This door closes the battery well in the underside of a toy controller that lies on the back of a hand. With the middle of the underside as datum, y toward the fingers, its recess is 35.3 mm square, centred at y = -5.5, with 8.15 mm corners and 1.5 mm deep. A 6.3 mm wide arm of the recess runs on at x = 8 to y = 16.5, over a channel 3.4 mm wide and 0.9 mm deep that holds the cell's two 0.8 mm wires. Foam presses the 20 x 27 x 5 mm cell onto the door. Bosses at (±13.3, 4) and (0, -19.8) take countersunk 2 mm screws, 8 mm long, with a 1.5 mm neck; head and neck make up 4.6 mm. Toy rules want the screws to stay with the door when it is opened. The line builds 100,000 a year.

The glove lies against this door, so it must end flush. It is a plain ABS plate, 35 mm square with 8 mm corners and 1.5 mm thick, which fills the recess with 0.15 mm of play a side. It is injection-moulded and gated on its edge.

The three holes are 1.8 mm: wider than the screws' 1.5 mm necks, narrower than their 2 mm threads. Each screw is driven through once and then turns freely on its neck. When undone it leaves its boss after 2.7 mm, before its thread comes up against the plate at about 3 mm, so it hangs in the door. Countersinks bring the heads flush with the surface.

A tongue 6 mm wide covers the wire channel. A rib across it, 0.2 mm high, leaves 0.7 mm for the 0.8 mm wires. That pinch takes a pull on the plug before it reaches the cell's solder joints.

The part in CadQuery (millimetres):

```python
"""Cell hatch. Cover of the cell's well. A rib on its tongue pinches the cell's lead in the channel, and its holes are under the screws' threads."""

import cadquery as cq

DRAFT = 1  # degrees
PLAY = 0.15  # a side, where moulded pieces slide or drop together
CASE_WALL = 1.5
DOCK_X = 8
DOCK_Y = 16.5
CELL_LEAD_D, CHANNEL_W, CHANNEL_H, TONGUE_W, LEAD_PINCH = 0.8, 3.4, 0.9, 6, 0.1
CELL_L = 27
CELL_Y = -3
HATCH_W = 35
HATCH_R = 8
HATCH_Y = -5.5
HATCH_HOLE = 1.8
HATCH_SCREWS = [(-13.3, 4), (13.3, 4), (0, -19.8)]

start, end = CELL_Y + CELL_L / 2 - 1, DOCK_Y - PLAY

tongue = (
    cq.Workplane("XY")
    .box(TONGUE_W, end - start, CASE_WALL, centered=(True, True, False))
    .edges("|Z")
    .fillet(0.5)
    .translate((DOCK_X, (start + end) / 2, 0))
)

rib = (
    cq.Workplane("XY", origin=(DOCK_X, (start + end) / 2, CASE_WALL))
    .rect(CHANNEL_W - 2 * PLAY, 1.2)
    .extrude(CHANNEL_H - CELL_LEAD_D + LEAD_PINCH, taper=DRAFT)
)

hatch = (
    cq.Workplane("XY")
    .box(HATCH_W, HATCH_W, CASE_WALL, centered=(True, True, False))
    .edges("|Z")
    .fillet(HATCH_R)
    .translate((0, HATCH_Y, 0))
    .union(tongue)
    .union(rib)
)

# seen from below, y is reversed
hatch = (
    hatch.faces("<Z")
    .workplane(origin=(0, 0, 0))
    .pushPoints([(x, -y) for x, y in HATCH_SCREWS])
    .cskHole(HATCH_HOLE, HATCH_HOLE + 2, 90)
)

result = hatch
```
